A geared stepper motor must be able to move its pinion into and out of a rack, while a spring keeps the two in mesh. This part lies between the motor and a flat carrier.

Datum: pinion axis x = 0, y = 0; rack along x, pitch line at y 14; carrier face z = 0; mm.

- Motor flange 57 square, pilot 38.1, four M5 screws on a 47.14 square.
- Three fixed shoulder screws in the carrier, shoulders 8 across and 6 high: (-45, 14), (42, 14), (41, -15).
- A compression spring, 11 across, on a 6 mm stem, pushes toward +y with 58 N at x 70, z 7.5. Its inner end rests at y 4. A fixed block faces it at y 17.
- Teeth are 2 deep in mesh. The pinion must clear them, and be able to follow the rack 1.5 further.
- Rack force 400 N at most, which parts the teeth with 146 N.
- 1600 a year.

One screw has to be the pivot. I take (-45, 14), because it lies on the pitch line: the driving force passes through it and cannot swing the seat. The spring's 58 N then acts on 115 against the teeth's 45, which makes about 150 N in mesh, just over the parting 146.

That holds only where the pinion stands now. When it follows the rack 1.5 further, the spring lengthens by 3.8 and, at 5.4 N/mm, drops to 37 N. That is 95 N in mesh. The driving force then also passes 1.5 beside the pivot, and in one direction adds 400 x 1.5 / 45 = 13 N to the parting 146, which makes 159. So the 95 N are enough for a rack force of 240 N but not for 400. I therefore ask the spring's designer for 5 mm more free length, 41 instead of 36, with the same wire and coils. That spring pushes with about 85 N at rest and 64 N there, which keeps 217 N in mesh at rest, against 146, and 164 N there, against 159. It sits on the same stem and lug, so the seat stays as it is. At assembly the stem must be pressed in about 6 mm, against 33 N, before its thread catches, which a hand on the key can do. The longer spring isn't in the model yet, and must be there before this is made: with the present one, the seat misses the 400 N where the rack lies 1.5 further.

The other two screws run in curved slots 8.2 wide. They allow 3.5 degrees outward, or 2.7 at the pinion, and 2 degrees inward, or 1.6.

The plate is 5.85 thick under 6 mm shoulders, so it swings freely with 0.15 of play and stays flat.

A lug, 8 thick and 14 high, takes the spring. Its 8 mm hole gives the 6 mm stem room to tilt as the seat swings. Its far face is at y 12, 5 from the fixed block, and the inward swing uses up to 4.3.

Milling from 6061-T6 gives pilot bore, pivot and slots in one set-up, so their positions agree.

CAD program (build123d, mm):

```python
"""Motor seat. Swings about a point of the pitch line, held flat by three shoulder screws with 0.15 of play. Its present spring, 36 long when free, holds the teeth in mesh with 150 N,
against the 146 N that part them at peak force; the slots let the pinion follow the rack 1.5 further, where only the longer spring asked for, 41 when free, holds them, with 164 N against 159."""

from dataclasses import dataclass
from math import atan2, degrees, hypot, radians, tan
from build123d import *

UP, DOWN = (0, 0, 1), (0, 0, -1)
FAR = (0, 1, 0)
ON_BASE = (Align.CENTER, Align.CENTER, Align.MIN)
UNDER_TOP = (Align.CENTER, Align.CENTER, Align.MAX)
PITCH = {3: 0.5, 4: 0.7, 5: 0.8, 6: 1, 8: 1.25}
DRILL_POINT = 118
LEAD_IN = 0.4
REAM_STOCK = 0.2
MODULE = 1
PINION_TEETH = 28
PINION_R = MODULE * PINION_TEETH / 2
STEPPER_SIDE = 57
STEPPER_HOLES = 47.14
STEPPER_PILOT = 38.1
SEAT_T, SEAT_HALF, SEAT_TAIL, SEAT_NOSE, SEAT_SWING, SEAT_SPARE = 5.85, 30, 57, 52, 3.5, 2
SEAT_PIVOT = (-45, PINION_R)
SEAT_GUIDES = [(42, PINION_R), (41, -15)]
SHOULDER_D = 8
SEAT_SLOT = 8.2
LUG_X, LUG_HALF, LUG_Y0, LUG_Y1, LUG_H, LUG_HOLE, SPRING_Z = 70, 9, 4, 12, 14, 8, 7.5


@dataclass
class Holes:
    """Like holes: where they enter, the way they go in, and their full-diameter depth."""

    points: list
    along: tuple
    d: float
    depth: float
    through: bool = True
    pitch: float = 0  # tapped, to depth
    reamed: bool = False
    sink: tuple = ()  # counterbore: diameter, depth

    @property
    def core(self):
        if self.reamed:
            return round((self.d - REAM_STOCK) * 20) / 20  # drills come in steps of 0.05
        return round(self.d - self.pitch, 1) if self.pitch else self.d

    @property
    def drilled(self):
        return self.depth + (0 if self.through else 3 * self.pitch + self.reamed)


def tapped(size, points, along, depth, through=True, pitch=0):
    return Holes(points, along, size, depth, through, pitch or PITCH[size])


def drill(*patterns):
    """Cuts the holes into the part that is being built."""
    for h in patterns:
        mouths = [Plane(p, z_dir=-Vector(h.along)).location for p in h.points]
        with Locations(*mouths):
            Cylinder(h.d / 2, h.depth, align=UNDER_TOP, mode=Mode.SUBTRACT)
            if h.sink:
                Cylinder(h.sink[0] / 2, h.sink[1], align=UNDER_TOP, mode=Mode.SUBTRACT)
            if h.reamed:
                Cone(h.d / 2, h.d / 2 + LEAD_IN, LEAD_IN, align=UNDER_TOP, mode=Mode.SUBTRACT)
            if not h.through:
                Cylinder(h.core / 2, h.drilled, align=UNDER_TOP, mode=Mode.SUBTRACT)
                with Locations((0, 0, -h.drilled)):
                    Cone(0, h.core / 2, h.core / 2 / tan(radians(DRILL_POINT / 2)), align=UNDER_TOP, mode=Mode.SUBTRACT)


def block(xs, ys, zs, mode=Mode.ADD):
    """A box between the given faces."""
    with Locations([(sum(xs) / 2, sum(ys) / 2, sum(zs) / 2)]):
        Box(*(abs(b - a) for a, b in (xs, ys, zs)), mode=mode)


def disc(d, z0, z1, at=(0, 0), mode=Mode.ADD):
    """An upright round between two heights."""
    with Locations((*at, min(z0, z1))):
        Cylinder(d / 2, abs(z1 - z0), align=ON_BASE, mode=mode)


def outline(corners, radius=0, plane=Plane.XY):
    """A face through the corners, rounded by one radius or by one for each."""
    with BuildSketch(plane) as face:
        with BuildLine():
            FilletPolyline(*corners, radius=radius, close=True) if radius else Polyline(*corners, close=True)
        make_face()
    return face.sketch


def span(half):
    return -half, half


def corners(half_x, half_y, at=(0, 0)):
    return [(at[0] + i * half_x, at[1] + j * half_y) for i in (-1, 1) for j in (-1, 1)]


def level(points, z):
    return [(x, y, z) for x, y in points]


STEPPER_SCREWS = corners(STEPPER_HOLES / 2, STEPPER_HOLES / 2)
SEAT_HOLES = [tapped(5, level(STEPPER_SCREWS, SEAT_T), DOWN, SEAT_T), Holes([(*SEAT_PIVOT, SEAT_T)], DOWN, SHOULDER_D, SEAT_T, reamed=True)]
SEAT_LUG_HOLE = Holes([(LUG_X, LUG_Y0, SPRING_Z)], FAR, LUG_HOLE, LUG_Y1 - LUG_Y0)
SEAT_BORE = STEPPER_PILOT + 0.1

with BuildPart() as seat:
    end, tail = LUG_X + LUG_HALF, STEPPER_SIDE / 2 + 3
    plan = [(-SEAT_TAIL, -4), (-tail, -SEAT_HALF), (tail, -SEAT_HALF), (SEAT_NOSE, 4 - SEAT_HALF), (SEAT_NOSE, LUG_Y0), (end, LUG_Y0), (end, LUG_Y1), (SEAT_NOSE, LUG_Y1), (SEAT_NOSE, SEAT_HALF), (-SEAT_TAIL, SEAT_HALF)]
    extrude(outline(plan, [6, 6, 6, 6, 5, 2, 2, 5, 6, 6]), amount=LUG_H, dir=UP)
    block((-SEAT_TAIL, LUG_X - LUG_HALF), span(SEAT_HALF), (SEAT_T, LUG_H), Mode.SUBTRACT)
    disc(SEAT_BORE, 0, SEAT_T, mode=Mode.SUBTRACT)
    with BuildSketch():
        for x, y in ((x - SEAT_PIVOT[0], y - SEAT_PIVOT[1]) for x, y in SEAT_GUIDES):
            SlotArc(CenterArc(SEAT_PIVOT, hypot(x, y), degrees(atan2(y, x)) - SEAT_SPARE, SEAT_SWING + SEAT_SPARE, mode=Mode.PRIVATE), SEAT_SLOT)
    extrude(amount=SEAT_T, mode=Mode.SUBTRACT)
    drill(*SEAT_HOLES, SEAT_LUG_HOLE)

result = seat.part
```
